Close the back of a plastic sensor ring. Datum: ring axis at the housing's back face; x across, z up, depth forward, mm.

The opening has radius 52.8, squared out below to x 0 to 21.5, z -53.1. Above it are a neck, x -4.5 to 45.2, up to z 59.2 (56 between x 20.5 and 31; right side slanting in 2:3 below z 36.6), and a dock, x -0.6 to 16.6, up to z 69.2.

The cable tube, radius 30 to 32, ends flush. Coils start at depth 4.6, radius 36.2 to 49.5; foam presses back at radius 41 to 46. Six ribs, radius 50.1 to 52.8, end at depth 2 and stop the cover. Creepage, bore to coils: 8.

Ledges face forward at depth 19 in 3.4 wide slots: radius 53.9 at 131°, 236° and 336° from x towards z; also x 8, z 69.9 and x 38, z 59.9.

Plugging pushes back a board at depth 14.9, x 0 to 16, z 53 to 66. 10,000 yearly.

The cover has to hold foam, back up a board and keep 8 mm of creepage, without screws. I mould it in PC-ABS V0, which is flame-retardant and tough enough for snap hooks.

- The plate is 2 mm thick and follows the opening with 0.2 mm play.
- A collar laps the cable tube down to a depth of 8 mm. The path is 2 mm over the tube's end plus 8 mm along the lap, so at least 10 mm. Its outer radius of 33.8 mm stays 2.4 mm clear of the coils.
- Five hooks reach the ledges. They are about 2 mm thick with 0.7 mm barbs, of which 0.6 mm bites. Over 17 mm of free length that bends them to 1.5 x 2.1 x 0.6 / 17.2² = 0.6 % strain.
- A rib 12 mm wide stops 0.2 mm behind the board and takes the plugging force.

Everything draws along the axis, so a two-plate mould is enough; fingers of the cavity form the barbs.

The model, in CadQuery:

```python
"""Back cover. Here the ring's axis lies at z 60 and the housing's back face at y 25, and y runs back; the pedestal is the brief's neck."""

import cadquery as cq

DRAFT, WALL, PLAY, BARB = 0.6, 2, 0.2, 0.7
AXIS_Z = 60
RING_D = 110.4
WINDOW_D = 60
DEPTH = 50
RIM_WALL = 2.4
RING_R, BACK = RING_D / 2, DEPTH / 2
ROOM_R, TUBE_R = RING_R - RIM_WALL, WINDOW_D / 2 + WALL
HOOK_ANGLES = (131, 236, 336)
HOOK_W = 3.3
HOOK_T = 2
GROOVE_DEEP = 1.2
BRIDGE_Y = 6
PEDESTAL_X = 47.2
PEDESTAL_Z = 121.2
KNEE_Z = 96
TAB_X = 8
TAB_W = 34.6
TAB_LIP = 2.8
TOWER_X = 29
GROOVE_Z = 118
DOCK_Y, DOCK_W, DOCK_H = 0, 21.2, 10  # front face, outer width and height of the dock
ROOF_HOOKS = ((TAB_X, PEDESTAL_Z + DOCK_H), (38, PEDESTAL_Z))  # the back cover also hooks into dock and pedestal
FOOT_H = 6.9
UPRIGHT_X = 23.5
SHELL = 1.5
BOARD_T = 1.6
SOCKET_H = 8.5
LINK_Y = DOCK_Y + SOCKET_H + BOARD_T


def drafted(y, u, v, depth, taper=DRAFT):
    """A prism forward from that y, between u and v at its root, that narrows by the taper."""
    return (
        cq.Workplane("XZ", origin=(0, y, 0))
        .moveTo(sum(u) / 2, sum(v) / 2)
        .rect(u[1] - u[0], v[1] - v[0])
        .extrude(depth, taper=taper)
    )


def on_rim(angle):
    """The place on the back of the rim at that angle: x points outward, y back."""
    return cq.Location((0, BACK, AXIS_Z), (0, 1, 0), -angle) * cq.Location((RING_R, 0, 0))


ROOF_PLACES = [cq.Location((x, BACK, z), (0, 1, 0), -90) for x, z in ROOF_HOOKS]
HOOK_PLACES = [*map(on_rim, HOOK_ANGLES), *ROOF_PLACES]


def back_face():
    return cq.Workplane("XZ", origin=(0, BACK, 0))


def pedestal_plate(inset):
    left, right = TAB_X - TAB_W / 2 + TAB_LIP, TAB_X + TAB_W / 2 - TAB_LIP
    return (
        back_face()
        .polyline([
            (left, KNEE_Z - 12), (PEDESTAL_X - 8, KNEE_Z - 12), (PEDESTAL_X, KNEE_Z), (PEDESTAL_X, PEDESTAL_Z), (TOWER_X, PEDESTAL_Z),
            (TOWER_X, GROOVE_Z), (right, GROOVE_Z), (right, PEDESTAL_Z), (left, PEDESTAL_Z),
        ])
        .close()
        .offset2D(-inset, "intersection")
        .extrude(WALL)
    )


def ring_room_plate(inset):
    foot = (
        back_face()
        .moveTo(0, FOOT_H + inset)
        .rect(UPRIGHT_X - WALL - inset, 12, centered=False)
        .extrude(WALL)
    )
    return back_face().moveTo(0, AXIS_Z).circle(ROOM_R - inset).extrude(WALL).union(foot)


def cover_hook():
    catch, face = BRIDGE_Y - BACK - PLAY, -GROOVE_DEEP - PLAY
    hook = drafted(0, (face - HOOK_T - 0.3, face + BARB + PLAY), (-HOOK_W / 2, HOOK_W / 2), 3.4 - catch)
    relief = (
        cq.Workplane("XY")
        .polyline([(face - PLAY, 0), (face, catch), (0, catch), (0, 0)])
        .close()
        .extrude(HOOK_W, both=True)
    )
    lead_in = (
        cq.Workplane("XY")
        .polyline([(face + BARB + PLAY, catch - 0.2), (face - 0.3, catch - 3.4), (0, catch - 3.4)])
        .close()
        .extrude(HOOK_W, both=True)
    )
    return hook.cut(relief).cut(lead_in)


dock_plate = (
    back_face()
    .moveTo(TAB_X, PEDESTAL_Z)
    .rect(DOCK_W - 2 * (WALL + PLAY), 2 * (DOCK_H - WALL - PLAY))
    .extrude(WALL)
)
cover = ring_room_plate(PLAY).union(pedestal_plate(WALL + PLAY)).union(dock_plate)

# a rib backs the board against the plugging force
cover = cover.union(
    drafted(BACK - WALL, (TAB_X - 6, TAB_X + 6), (PEDESTAL_Z, PEDESTAL_Z + SHELL), BACK - WALL - LINK_Y - PLAY)
)

# a collar laps the window's tube and lengthens the creepage path
collar = cq.Workplane("XZ", origin=(0, BACK - WALL, AXIS_Z)).circle(TUBE_R + 1.8).extrude(6, taper=1)
bore = (
    cq.Workplane("ZX", origin=(0, BACK - WALL - 6, AXIS_Z))
    .circle(TUBE_R + PLAY + 0.1)
    .extrude(WALL + 6, taper=1)
)
cover = cover.union(collar).cut(bore)

hook = cover_hook().val()
for place in HOOK_PLACES:
    cover = cover.union(cq.Workplane(obj=hook.moved(place)))

result = cover
```
